- A camera gimbal hangs from an upper plate by rubber balls that hold a lower plate. If a ball lets go, this part must stop the gimbal from falling.
- Datum: fixing hole, at the lower plate's top face; y outward, z up.
- Lower plate: 1.5 mm thick, edge at y = 4, with a 2.5 mm hole for a 2.2 mm thread-forming screw from below.
- Upper plate: from z = 8.5 to 10, edge also at y = 4.
- In normal flight the plates move up to 2 mm against each other in any direction, and nothing may touch.
- Worst load: the gimbal's whole weight, 6 N, on one piece, after a short drop.
- Outdoors. Four per aircraft, 600 a year.

A hook does the job: fixed to the lower plate, it passes round the edge of the upper plate and over it. The slot runs from z = 6 to 12.5 and back to y = 6.5, so the upper plate has 2.5 mm free below, above and at its edge. With 2 mm, no more than the plates' own movement, hook and plate would touch at its limit, and sooner with the heel's 0.1 mm of play and up to 0.3 mm of sintering scatter. With 2.5 mm, at least 2.5 - 0.1 - 0.3 = 2.1 mm stays free, and nothing touches.

It is 12 mm wide, with an upright and a lip each 3 mm thick. At 2 mm, with all 6 N at the lip's tip, 9.5 mm from the upright, the root would see 6 × 9.5 / (12 × 2² / 6) = 7 MPa. That is the load at rest; the jerk after a 2.5 mm drop is far harder. With the lever taken to the upright's middle and 1,700 MPa for PA12's stiffness, 6 N would move the tip by 6 × (10.5³ / 3 + 10.5² × 6.5) / (1,700 × 8) = 0.49 mm. The drop would then multiply the load by 1 + √(1 + 2 × 2.5 / 0.49) = 4.35, and the upright would see 4.35 × 6 × 10.5 / 8 = 34 MPa.

Sintered PA12 breaks at about 48 MPa, and sharp inner corners in the slot would use up the difference. Upright and lip are therefore 3 mm thick, and the slot's two inner corners are rounded to 1 mm. 6 N then moves the tip by 6 × (11³ / 3 + 11² × 6.5) / (1,700 × 27) = 0.16 mm, the drop multiplies the load by 1 + √(1 + 2 × 2.5 / 0.16) = 6.7, and the upright sees 6.7 × 6 × 11 / 18 = 25 MPa. Sharp corners could double that, to about where PA12 breaks; rounded ones add about half at most, which stays under 40 MPa.

At 3 mm and with those corners rounded, PA12 is tough enough to take the jerk, and it is sintered without tooling. The piece is built lying on its side, so the layers follow the hook's outline and the load does not peel them apart.

One screw holds it, in a 1.7 mm pilot through a 6 mm thick foot. A heel laps over the lower plate's edge and stops the piece from turning on that screw.

The model, in CadQuery:

```python
"""Keeper. Screwed on the lower plate, it hooks over the upper plate's edge, toward -Y, without touching."""

import cadquery as cq


def corners(x, y):
    return [(x, y), (-x, y), (-x, -y), (x, -y)]


TAPPING_PILOT = 1.7
BOND = 0.1  # gap between the heel and the lower plate's edge; nothing is glued
FRAME_SIZE, FRAME_T, LOWER_Z, UPPER_Z = (118, 74), 1.5, 77, 87
KEEPERS, KEEPER_W, KEEPER_T, KEEPER_PLAY = corners(38, 33), 12, 3, 2.5  # they catch the upper plate if a damper lets go; the plates move 2

edge, lip = FRAME_SIZE[1] / 2 - KEEPERS[0][1], UPPER_Z - LOWER_Z + KEEPER_PLAY
web, foot = edge + KEEPER_PLAY, UPPER_Z - LOWER_Z - FRAME_T - KEEPER_PLAY

keeper = (
    cq.Workplane("YZ")
    .polyline([
        (-3, 0),
        (edge + BOND, 0),
        (edge + BOND, -FRAME_T),
        (web + KEEPER_T, -FRAME_T),
        (web + KEEPER_T, lip + KEEPER_T),
        (-3, lip + KEEPER_T),
        (-3, lip),
        (web, lip),
        (web, foot),
        (-3, foot),
    ])
    .close()
    .extrude(KEEPER_W / 2, both=True)
)
keeper = keeper.edges("|X and >Y").fillet(1.5)
keeper = (
    keeper.edges("|X")
    .edges(cq.selectors.BoxSelector((-1, web - 0.1, foot - 0.1), (1, web + 0.1, lip + 0.1)))
    .fillet(1)  # the slot's inner corners, which take the jerk
)
keeper = keeper.cut(cq.Workplane("XY").circle(TAPPING_PILOT / 2).extrude(foot))

result = keeper
```
